This cover closes the nose of a pool cleaner under its carrying handle, and has to leave room for four fingers that reach down behind the grip, whose inner face is at y 206. With y forward from the machine's centre and heights below the deck's underside, the side shells end at x ±118, with faces at about y 212 (83 mm down) and y 200 (24 mm down); higher than 17 mm down, the shells' faces are set back 2 mm, and dark trims end on a line from x 148, y 145 to x 198, y 116 on both sides. The deck has 3.9 mm screw holes at x ±74, y 168; two latch hooks, 14 mm wide at x ±21, hang 8 mm down at y 163 to 171 and swing forward to y 179; an 18 mm cable relief passes at x 137, y 189; and floats fill x ±57 to ±119 up to 17 mm down, on 20,000 sunlit machines a year.

Fingers decide the shape. Between the two floats there is room for a recess 92 mm wide, so I sink one there, from y 174 forward and 31 mm below the deck's underside. That leaves up to 32 mm between its rear wall and the grip. Its corners have a 10 mm radius, which is kind to knuckles and easy to rinse.

The cover carries no load, so a 2 mm wall of injection-moulded ASA will do. Low down it fits between the side shells with 0.6 mm gaps; higher up it spreads into two wings that meet the trims.

It hangs from the deck: two tabs lie against the underside, with bosses that take the screws from above. I cut two slots in the recess's rear edge, 17 mm wide, where the latch's hooks swing, and an 18.6 mm round notch for the cable relief, open at the wing's lower edge, where the cord slips in. The mould's parting steps up from the lower edge to the wings, so the recess needs no slide.

The model, in build123d:

```python
"""Front cover. x runs across and y forward from the machine's centre, z up from the treads; the deck's underside is at z = 189."""

import functools
import math
from build123d import *

WALL = 3
DRAFT = 0.6  # usual draft of mouldings, degrees
SIDES = (1, -1)
X, Y, Z = Vector(1, 0, 0), Vector(0, 1, 0), Vector(0, 0, 1)
MID = 3.5
TUB_X = 150
TUB_REAR = -157
TUB_FRONT = 140
SKIN = [
    (100, [(0, 213), (60, 213), (118, 212), (158, 206), (178, 187), (188, 157), (193, 110), (195, 40), (195, -40), (193, -102), (188, -141), (176, -170), (153, -191),
           (120, -203), (64, -211), (0, -213)]),
    (140, [(0, 208), (60, 208), (117, 207), (155, 202), (175, 185), (186, 156), (191, 110), (193, 40), (193, -40), (191, -102), (186, -140), (174, -168), (151, -188),
           (119, -200), (64, -207), (0, -209)]),
    (165, [(0, 201), (60, 201), (114, 200), (150, 195), (171, 180), (183, 154), (188, 110), (190, 40), (190, -40), (187, -101), (181, -138), (168, -164), (146, -183),
           (116, -194), (63, -200), (0, -202)]),
    (182, [(0, 193), (60, 193), (108, 191), (140, 185), (160, 171), (173, 148), (181, 107), (184, 40), (184, -40), (177, -99), (167, -133), (154, -155), (135, -172),
           (110, -183), (61, -191), (0, -194)]),
    (192, [(0, 186), (60, 186), (101, 183), (126, 174), (143, 159), (157, 139), (169, 103), (177, 40), (176, -40), (165, -96), (151, -129), (138, -148), (121, -163),
           (101, -172), (58, -182), (0, -186)]),
]
SKIRT_Z, DECK_Z = 106, SKIN[-1][0]
TRIM_WALL = 2
TRIM_Z = 172
SEAM = 0.6
FRONT_SEAM_X = 118
TRIM_SEAM = ((148, 145), (198, 116))
FRONT_SCREWS = [(s * 74, 168) for s in SIDES]
DECK_CORNER = ((149, -100), (105, TUB_REAR), 166)  # the sloped rear corners: two points on top, and the corner's height
HAND_Y = 184
FINGER_X, FINGER_Y = 46, 174  # the recess for the fingers, between latch and handle
FINGER_Z, FINGER_R = 158, 10  # its floor and corners
RELIEF_AT = (137, 189)
RELIEF_D = 18
SOCKET_Z = 166
LID_RIM = [(0, 226), (59, 215), (97, 199), (128, 176), (152, 147), (168, 104), (175, 53), (177, 3), (174, -49), (164, -96), (147, -135), (121, -161),
           (74, -178), (0, -185)]
WINDOW_Y = 57
HOOK_X = 21
HOOK_W = 14
HOOK_Y = 167.3


def frame_at(at, way, across=None):
    """A plane at a point, with its z along way."""
    return Plane(origin=at, z_dir=way, x_dir=across or (Y if abs(Vector(way).normalized().X) > 0.9 else X))


def outline(points):
    """A flat face through points (u, v), or (u, v, corner radius)."""
    area = sum(a[0] * b[1] - b[0] * a[1] for a, b in zip(points, [*points[1:], points[0]]))
    with BuildSketch() as sketch:
        Polygon(*[p[:2] for p in (points if area > 0 else points[::-1])], align=None)
        for u, v, *radius in points:
            if radius:
                fillet(sketch.vertices().sort_by_distance((u, v, 0))[0], radius[0])
    return sketch.face()


def both(half):
    """An outline from its right half."""
    return [*half, *[(-u, *rest) for u, *rest in half[::-1] if u]]


def oblong(u0, u1, v0, v1, *radius):
    return [(u0, v0, *radius), (u1, v0, *radius), (u1, v1, *radius), (u0, v1, *radius)]


def pad(shape, start, end, axis="z", draft=0, mode=Mode.ADD):
    """Extrudes an outline or sketch along an axis; with draft it narrows toward the end."""
    plane, sign = {"x": (Plane.YZ, 1), "y": (Plane.XZ, -1), "z": (Plane.XY, 1)}[axis]
    way = plane.z_dir * math.copysign(1, sign * (end - start))
    faces = [plane.offset(sign * start) * f for f in (outline(shape) if isinstance(shape, list) else shape).faces()]
    extrude([f if f.normal_at().dot(way) > 0 else -f for f in faces], abs(end - start), taper=draft, mode=mode)


def rod(at, way, d, length, draft=0, mode=Mode.ADD):
    """A round pin from a point along a way; with draft it narrows, with negative draft it widens."""
    with Locations(frame_at(at, way)):
        if draft:
            Cone(d / 2, d / 2 - length * math.tan(math.radians(draft)), length, align=(Align.CENTER, Align.CENTER, Align.MIN), mode=mode)
        else:
            Cylinder(d / 2, length, align=(Align.CENTER, Align.CENTER, Align.MIN), mode=mode)


def hole(at, way, d, length, draft=0):
    rod(at, way, d, length, draft, Mode.SUBTRACT)


def turned(profile, at=(0, 0, 0), way=Z, mode=Mode.ADD):
    """Revolves a profile of (radius, height) about a way."""
    revolve(frame_at(at, way) * (Plane.XZ * outline(profile)), Axis(at, way), mode=mode)


def pilot(screw):
    return round(0.8 * screw, 1)


def pilot_hole(mouth, way, screw, depth):
    r = pilot(screw) / 2
    turned([(0, 0), (r + 0.4, 0), (r + 0.02, 0.6), (r + 0.02 - lean(depth), depth), (0, depth)], mouth, way, Mode.SUBTRACT)


def lean(length, draft=DRAFT):
    return length * math.tan(math.radians(draft))


def oval(half, z, spacing):
    """A closed smooth outline at the height z through its right half, which runs from front to rear."""
    knots = [0]
    for a, b in zip(spacing, spacing[1:]):
        knots.append(knots[-1] + math.dist(a, b))
    return Face(Wire([Edge.make_spline([Vector(s * x, y, z) for x, y in half], [X * s, X * -s], parameters=knots, scale=False) for s in SIDES]))


def hull(rows, wall):
    """A smooth solid through rows of (z, half outline), or the room a wall's thickness inside it, open below."""
    grid = [[Vector(x, y, z) for x, y in half] for z, half in rows]
    sections = []
    for k, row in enumerate(grid):
        normals = []
        for i in range(len(row)):
            round_ = X if i == 0 else -X if i == len(row) - 1 else (row[i + 1] - row[i]).normalized() + (row[i] - row[i - 1]).normalized()
            upward = sum(((b[i] - a[i]).normalized() for a, b in zip(grid[max(k - 1, 0):k + 1], grid[max(k - 1, 0) + 1:k + 2])), Vector())
            normals.append(upward.cross(round_).normalized())
        drop = 0 if k == 0 else 1 if k == len(grid) - 1 else sum(n.Z for n in normals) / len(normals)
        inner = [p - Vector(n.X, n.Y, 0) * (wall * (1 - drop * n.Z) / (1 - n.Z ** 2)) for p, n in zip(row, normals)]
        sections.append(oval([(p.X, p.Y) for p in inner], rows[k][0] - wall * drop - (k == 0) * wall / 4, rows[0][1]))
    with BuildPart() as body:
        loft(sections)
    return body.part


@functools.cache
def skin(wall=0):
    (z0, low), (z1, high) = SKIN[:2]
    skirt = lambda f: (z0 + f * (z1 - z0), [(x + f * (u - x), y + f * (v - y)) for (x, y), (u, v) in zip(low, high)])  # keeps its draft even
    return hull([skirt(-0.5), SKIN[0], skirt(0.5), *SKIN[1:]], wall)


def deck_opening(gap):
    (x0, y0), (x1, y1), _ = DECK_CORNER
    return both([(x1 + 3 + gap, y1 - 30), (x1 + 3 + gap, y1 - 2), (x0 + gap, y0 - 6 - gap), (x0 + gap, TUB_FRONT + gap), (124 + gap, 174 + gap), (112, HAND_Y + gap)])


def ahead_of_seam(gap):
    return [(u, v + gap) for u, v in TRIM_SEAM] + [(230, TRIM_SEAM[1][1]), (230, 240), (0, 240), (0, TRIM_SEAM[0][1])]


def finger_recess(wall):
    """The room for the fingers under the hand hole, grown by a wall."""
    with BuildPart() as recess:
        pad(oblong(-FINGER_X - wall, FINGER_X + wall, FINGER_Y - wall, 240, FINGER_R + wall), DECK_Z, FINGER_Z - wall, draft=2)
        fillet(recess.edges().group_by(Axis.Z)[0].filter_by(lambda edge: edge.center().Y < 230), FINGER_R - 2 + wall)
    return recess.part


def deck_plan(more):
    """The deck's plate ahead of the chassis, with the loop under the handle."""
    with BuildSketch() as plan:
        add(oval([(x * (1 + (more - 2) / 185), WINDOW_Y + (y - WINDOW_Y) * (1 + (more - 2) / 170)) for x, y in LID_RIM], 0, LID_RIM))
        add(outline(oblong(-TUB_X + 2 - more, TUB_X - 2 + more, TUB_FRONT - 2, 240)), mode=Mode.INTERSECT)
    return plan.face()


under = DECK_Z - WALL
with BuildPart() as scoop:
    add(finger_recess(TRIM_WALL))
    add(skin(TRIM_WALL / 2), mode=Mode.INTERSECT)
    split(bisect_by=Plane.XY.offset(under - SEAM), keep=Keep.BOTTOM)
    for s in SIDES:  # the latch's hooks swing here
        pad([(s * HOOK_X + u, z) for u, z in both([(HOOK_W / 2 + 1.5, under - 10), (HOOK_W / 2 + 2, under)])], HOOK_Y, HOOK_Y + 12, "y", mode=Mode.SUBTRACT)
with BuildPart() as zone:
    pad(both(ahead_of_seam(0)[:4]), TRIM_Z, DECK_Z + 5)
    pad(oblong(SEAM - FRONT_SEAM_X, FRONT_SEAM_X - SEAM, 160, 240), SKIRT_Z, TRIM_Z + 1)
with BuildPart() as tabs:
    for x, y in FRONT_SCREWS:
        pad([(x - 8, y - 8, 5), (x + 8, y - 8, 5), (x + 8, 200), (x - 8, 200)], under - TRIM_WALL, under)
    add(skin(TRIM_WALL / 2), mode=Mode.INTERSECT)
with BuildPart() as cover:
    add(skin())
    add(skin(TRIM_WALL), mode=Mode.SUBTRACT)
    add(zone.part, mode=Mode.INTERSECT)
    pad(deck_opening(1), TRIM_Z - 1, DECK_Z + 6, mode=Mode.SUBTRACT)
    pad(deck_plan(SEAM), under - SEAM, DECK_Z + 5, mode=Mode.SUBTRACT)
    add(scoop.part)
    add(finger_recess(0), mode=Mode.SUBTRACT)
    add(tabs.part)
    for x, y in FRONT_SCREWS:
        rod((x, y, under - 1), -Z, 2.2 * MID, 12, DRAFT)
        pilot_hole((x, y, under), -Z, MID, 11.5)
    hole((*RELIEF_AT, SOCKET_Z), Z, RELIEF_D + 0.6, DECK_Z - SOCKET_Z + 1)

result = cover.part
```
